Design the clockwise propeller, seen from above, of a 44 g quadcopter with four rotors. It pushes onto a plain 0.8 mm motor shaft that stands 5 mm out of the motor's top face, and must hold there without glue. Measured from that face, a fixed cover reaches up to 1.15 mm round the shaft. From 22 mm off the axis the edge of the body's roof comes in, up to 2 mm high, and a guard stands at 28.6 mm radius. Each rotor should lift about 0.16 N with no more than 0.7 N·mm at about 27,600 rpm. It will hit walls and fingers, and owners replace it by hand. The line uses 400,000 a year.

Blades that strike walls should bend, not splinter, so the propeller is injection moulded in PP.

A diameter of 45 mm uses most of the room inside the guard, and the blades run about 4 mm above the motor's face. Their undersides then pass the roof's edge with about 1 mm to spare, the blades' tightest place.

There are two blades, widest at 13 mm radius with 7.2 mm. Their angle falls from 17° at 12.5 mm to 13° at 18.5 mm, because the outer part moves faster through the same inflow. The section is cambered, 0.85 mm thick, with a round nose and a trailing edge of 0.35 mm that a mould can still fill.

The hub is 3.8 mm across and starts 1.5 mm above the motor's face, clear of the cover. Its bore has three flats, 0.7 mm across their inscribed circle. They squeeze the 0.8 mm shaft over almost 3 mm, and a widened mouth leads it in.

The model, in build123d:

```python
"""Propeller A. Z runs up the shaft's axis; the motor's top face lies at Z = 26, not at zero."""

import math
from build123d import *

LEAST_DRAFT = 0.6
MOTOR_TOP = 26
SHAFT_D = 0.8
SHAFT_OUT = 5
SHAFT_FIT = 0.1
PROP_D, HUB_D, HUB_BOTTOM, HUB_TOP, HUB_EYE = 45, 3.8, 27.5, 32.3, 0.6
BLADE_Z, BLADE_THICK = 30, 0.85
BLADE_CAMBER = 14  # radius of the airfoil's middle line
FOIL_NOSE, FOIL_TAIL, FOIL_LAND = 0.12, 0.78, 0.35  # parts of the chord where the round nose ends and the taper starts; the trailing edge
BLADE_PLAN = [(1, 1.3), (4, 2.2), (8, 3.1), (13, 3.6), (17, 3.4), (20, 2.6), (21.7, 1.6), (PROP_D / 2, 0.6)]  # radius, half width
BLADE_PITCH = [(0.5, 33), (6.5, 25), (12.5, 17), (18.5, 13), (24.5, 11)]  # radius, degrees
UP = (Align.CENTER, Align.CENTER, Align.MIN)


def slope(degrees):
    return math.tan(math.radians(degrees))


def polar(radius, degrees):
    return radius * math.cos(math.radians(degrees)), radius * math.sin(math.radians(degrees))


def ring_of(points):
    return Wire.make_polygon([Vector(*p) for p in points])


def peg(d, root, tip, at=(0, 0), draft=LEAST_DRAFT):
    """A round boss or core pin, d across at its root."""
    plane, length = Plane((*at, root), z_dir=(0, 0, math.copysign(1, tip - root))), abs(tip - root)
    return Solid.make_cone(d / 2, d / 2 - length * slope(draft), length, plane) if draft else Solid.make_cylinder(d / 2, length, plane)


def turned(profile, angle=360):
    """A solid of revolution about Z from its corners (radius, height)."""
    return Solid.revolve(Face(ring_of([(r, 0, z) for r, z in profile])), angle, Axis.Z)


def faired(table, x):
    """The value at x on a smooth curve through the rows of a table."""
    weights = [math.prod((x - b) / (a - b) for b, _ in table if b != a) for a, _ in table]
    return sum(w * value for w, (_, value) in zip(weights, table))


def blade_height(hand, r, y):
    """The blade's twisted, cambered middle surface; hand 1 lifts when it turns anticlockwise."""
    return BLADE_Z + hand * y * slope(faired(BLADE_PITCH, r)) - y**2 / (2 * BLADE_CAMBER)


def airfoil(hand, r, half):
    """The blade's section: a round nose, cambered faces, and a taper to a narrow land."""
    def at(chord, skin):
        y = hand * half * (1 - 2 * chord)
        return Vector(r, y, blade_height(hand, r, y) + skin / 2)

    skins = (BLADE_THICK, -BLADE_THICK)
    top, under = (Edge.make_spline([at(chord, skin) for chord in (FOIL_NOSE, (FOIL_NOSE + FOIL_TAIL) / 2, FOIL_TAIL)], parameters=[0, 1, 2]) for skin in skins)
    nose = Edge.make_bezier(top @ 0, *(at(-FOIL_NOSE / 3, skin) for skin in skins), under @ 0)
    tail = Wire.make_polygon([top @ 1, at(1, FOIL_LAND), at(1, -FOIL_LAND), under @ 1], close=False)
    return Wire([nose, top, under, *tail.edges()])


hand = -1

blade = Solid.make_loft([airfoil(hand, r, half) for r, half in BLADE_PLAN])
with BuildPart() as prop:
    with Locations((0, 0, HUB_BOTTOM)):
        Cylinder(HUB_D / 2, HUB_TOP - HUB_BOTTOM, align=UP)
    fillet(prop.edges().sort_by(Axis.Z)[-1], 1.3)
    with PolarLocations(0, 2):
        add(blade)
    bore, mouth, end = SHAFT_D / 2 + 0.03, HUB_BOTTOM + 0.3, MOTOR_TOP + SHAFT_OUT  # three flat ribs grip the motor's 0.8 mm shaft
    add(turned([(0, HUB_BOTTOM), (bore + 0.3, HUB_BOTTOM), (bore, mouth), (0, mouth)]), mode=Mode.SUBTRACT)
    flats = [ring_of([(*polar(d, 120 * k), z) for k in range(3)]) for d, z in ((2.1 * bore, mouth), (SHAFT_D - SHAFT_FIT, mouth + 0.4), (SHAFT_D - SHAFT_FIT, end))]
    add([Solid.make_loft(flats, True) & peg(2 * bore, mouth, end, draft=0), peg(HUB_EYE, end, HUB_TOP, draft=0)], mode=Mode.SUBTRACT)

result = prop.part
```
